On a drill press, a loose toothed bar stands against the round column and swings round it with the table. Its foot rests in a socket that takes the table's load. We need the part that keeps its upper end against the column.

- Column: 89.5 mm diameter, ground, with no holes or grooves. The part slides on from above and must be fixed at any height and angle.
- Bar: 20 mm wide, outer face 53.7 mm from the column's axis. Its top is cut at 45 degrees, sloping up towards the column.
- The bar must stay free to travel all the way round.
- Load: knocks of about 100 N on the bar. No table weight. If the table is cranked hard onto its lower stop, the bar pushes up; this part may then slip.
- Outside diameter: at most 125 mm, so that wide plates still reach under the drill.
- Workshop air, oil and chips. 1,500 a year.

Because the bar goes all the way round, its holder is a full ring with the same bevel everywhere. The bevel is 8 mm at 45 degrees in the lower mouth and overlaps the bar's sloped end, so the bar can neither fall outward nor bind as it turns.

The bore is 89.6 mm, 0.1 mm over the column, and slides on by hand. With only knocks to resist, one M6 set screw holds the ring at any height. It sits 16 mm up in the 24 mm height, clear of the bevel, where the wall is 10.7 mm thick and gives the thread its length. The outside is 111 mm.

Grey iron cast round a core suits this shape: from solid bar, the bore alone would turn 65 % of the metal into chips. Bore and bevel are turned, and the ring is painted.

The model, in CadQuery:

```python
"""Rack ring."""

import cadquery as cq

EDGE = 0.5
BEVEL = 8
COLUMN_TUBE = 90
COLUMN_STOCK = 0.25
COLUMN_PLAY = 0.1
COLUMN_D = COLUMN_TUBE - 2 * COLUMN_STOCK + COLUMN_PLAY  # the ring's bore: the ground column and its play
RING_H = 24
RING_D = 111
RING_HOLE_D, RING_HOLE_Z = 6, 16
RING_OUTSIDE = [(RING_D / 2 - EDGE, 0), (RING_D / 2, EDGE), (RING_D / 2, RING_H - EDGE), (RING_D / 2 - EDGE, RING_H)]
RING_BORE = [(COLUMN_D / 2 + BEVEL, 0), (COLUMN_D / 2, BEVEL), (COLUMN_D / 2, RING_H - EDGE), (COLUMN_D / 2 + EDGE, RING_H)]

ring = (
    cq.Workplane("XZ")
    .polyline(RING_OUTSIDE + RING_BORE[::-1])
    .close()
    .revolve(360, (0, 0, 0), (0, 1, 0))
)
hole = cq.Workplane("XZ", origin=(0, 0, RING_HOLE_Z)).circle(RING_HOLE_D / 2).extrude(-RING_D)

result = ring.cut(hole)
```
